This part closes the rear of a painting robot's elbow against overspray and keeps in a slight overpressure of air; 200 a year. From the centre of the joint face, the elbow has a 180 × 190 mm opening and M6 threads at (±88, ±88) and (±99, 0), with a rubber gasket between, and the part must carry two swivelling conduit elbows (M32 × 1.5, 41 mm across flats) at (48, 54) and (48, 5), an air outlet valve (M20 × 1.5) at (−42, 42), and inside a 100 × 64 mm circuit board centred on (0, −48) with M3 holes 92 × 56 mm apart. Hoses tug at the conduits whenever the arm moves, and fitters take it off to reach the board.

A flat plate would leave the board and the valve's inner end no room of their own, so I make a hollow lid, 58 mm deep. It is sand cast in A356 over a core. The load is light, so it isn't heat treated.

The roof is 9 mm thick, which gives the M32 × 1.5 conduits six turns of thread to resist the hoses' pull. At 49 mm apart their hexagons, 47 mm over the corners, can both be turned.

The board stands on four drafted bosses that hang 13 mm from the roof, deep enough for blind M3 threads, so no screw pierces the purged room.

The joint face is milled for the gasket. The rim is cast 10.5 mm thick and spot-faced to 9 under each of the six M6 screws, so their heads sit square on a rough casting.

CAD program (build123d, mm):

```python
"""Elbow lid."""

import math
from bisect import bisect
from itertools import accumulate
from build123d import *

SUB = Mode.SUBTRACT
UP, DOWN = (Align.CENTER, Align.CENTER, Align.MIN), (Align.CENTER, Align.CENTER, Align.MAX)
OVER = Rot(180, 0, 0)


def tan(degrees):
    return math.tan(math.radians(degrees))


def corners(length, width):
    return [(x * length / 2, y * width / 2) for x in (-1, 1) for y in (-1, 1)]


DRAFT = 1.3
PITCH = {3: 0.5, 4: 0.7, 5: 0.8, 6: 1, 8: 1.25, 10: 1.5, 12: 1.75, 16: 2}
CLEAR = {3: 3.4, 4: 4.5, 5: 5.5, 6: 6.6, 8: 9, 10: 11, 12: 13.5, 16: 17.5, 20: 22}
BOARD_BOLTS = corners(92, 56)
ELBOW_ROWS = [(-150, 112, -114, 114, 6, 6), (-90, 120, -119, 119, 6, 6), (122, 126, -125, 125, 7, 7), (160, 119, -122, 122, 8, 8), (192, 110, -120, 120, 9, 9)]
LID_BOLTS, LID_DEPTH = corners(176, 176) + [(-99, 0), (99, 0)], 58
LID_RIM, LID_SEAT, LID_SEAT_D = 10.5, 9, 11  # its rim as cast, and the spot faces under the screws
LID_GLANDS, LID_BOARD_AT, LID_OUTLET = [(48, 54), (48, 5)], (0, -48), (-42, 42)


def at(points, z=0.0, frame=Location(), down=False):
    """Places on the face at z of a frame; their z points out of the material."""
    return [frame * Pos(x, y, z) * (OVER if down else Location()) for x, y in points]


def disc(d, z0, z1, points=((0, 0),), frame=Location(), mode=Mode.ADD):
    with Locations(*at(points, z0, frame)):
        Cylinder(d / 2, z1 - z0, align=UP, mode=mode)


def bore(d, z0, z1, points=((0, 0),), frame=Location()):
    disc(d, z0, z1, points, frame, SUB)


def boss(d0, d1, z0, z1, points=((0, 0),), frame=Location(), mode=Mode.ADD):
    """A drafted boss, d0 across at z0 and d1 at z1."""
    with Locations(*at(points, z0, frame, z1 < z0)):
        Cone(d0 / 2, d1 / 2, abs(z1 - z0), align=UP, mode=mode)


def drill(places, d, depth, above=0.0):
    with Locations(*[p * Pos(0, 0, above) for p in places]):
        Cylinder(d / 2, depth + above, align=DOWN, mode=SUB)


def tap(places, m, depth):
    """A blind thread, drilled three pitches deeper."""
    drill(places, m, depth)
    drill(places, round(m - PITCH[m] + 0.01, 1), depth + 3 * PITCH[m])


def outline(points, frame=Location()):
    return frame * Face(Wire.make_polygon([Vector(*p) for p in points]))


def rounded(length, width, radius, frame=Location()):
    face = outline([(x * length / 2, y * width / 2) for x, y in ((-1, -1), (1, -1), (1, 1), (-1, 1))])
    return frame * blunt(face, radius)


def section(place, half, near, far, near_n, far_n, draft=0.0):
    """The outline across z: from near to far in y, widest at y = 0 and drafted from there. Fullness 2 is an ellipse, 6 nearly square."""
    edges = []
    for reach, power in ((far, far_n), (near, near_n)):
        turns = [k * math.pi / 400 for k in range(401)]
        fine = [Vector(half * math.copysign(abs(math.cos(t)) ** (2 / power), math.cos(t)), reach * abs(math.sin(t)) ** (2 / power) * (0 < k < 400), place) for k, t in enumerate(turns)]
        fine = [Vector(p.X * (1 - abs(p.Y) * tan(draft) / half), p.Y, p.Z) for p in fine]
        way = [0, *accumulate((b - a).length for a, b in zip(fine, fine[1:]))]
        spots = [(bisect(way, s := way[-1] * k / 16) - 1, s) for k in range(1, 16)]
        points = [fine[0], *(fine[i] + (fine[i + 1] - fine[i]) * ((s - way[i]) / (way[i + 1] - way[i])) for i, s in spots), fine[-1]]
        ends = [Vector(-tan(draft), math.copysign(1, side * reach)) * way[-1] / 16 for side in (1, -1)]
        edges.append(Edge.make_spline(points, ends, parameters=list(range(17)), scale=False))
    return Wire(edges)


def blunt(face, radius):
    return face.fillet_2d(radius, face.vertices())


def around(centre, points):
    return [(centre[0] + x, centre[1] + y) for x, y in points]


def elbow_lid_body():
    """Its joint face lies on z = 0."""
    _, half, near, far, *full = ELBOW_ROWS[0]
    with BuildPart() as p:
        loft([Face(section(z, half - less, near + less, far - less, *full, DRAFT)) for z, less in ((0, 0), (LID_RIM, 0.5))])
        loft([rounded(184 - less, 200 - less, 54 - less / 2, Pos(0, 0, z)) for z, less in ((LID_RIM, 0), (LID_DEPTH - 8, 10), (LID_DEPTH, 26))], ruled=True)
    return p.part


def elbow_lid_room():
    with BuildPart() as p:
        loft([rounded(170 - less, 186 - less, 47 - less / 2, Pos(0, 0, z)) for z, less in ((-4, 0), (LID_DEPTH - 13, 10), (LID_DEPTH - 9, 18))], ruled=True)
        boss(11, 14, LID_DEPTH - 22, LID_DEPTH - 6, around(LID_BOARD_AT, BOARD_BOLTS), mode=SUB)
    return p.part


with BuildPart() as p:
    add(elbow_lid_body())
    add(elbow_lid_room(), mode=SUB)
    bore(CLEAR[6], 0, LID_SEAT, LID_BOLTS)
    bore(LID_SEAT_D, LID_SEAT, LID_RIM, LID_BOLTS)
    bore(32, 0, LID_DEPTH, LID_GLANDS)  # M32 x 1.5
    bore(20, 0, LID_DEPTH, [LID_OUTLET])  # M20 x 1.5: the purge air leaves here, behind the last motor and board
    tap(at(around(LID_BOARD_AT, BOARD_BOLTS), LID_DEPTH - 22, down=True), 3, 8)

result = p.part
```
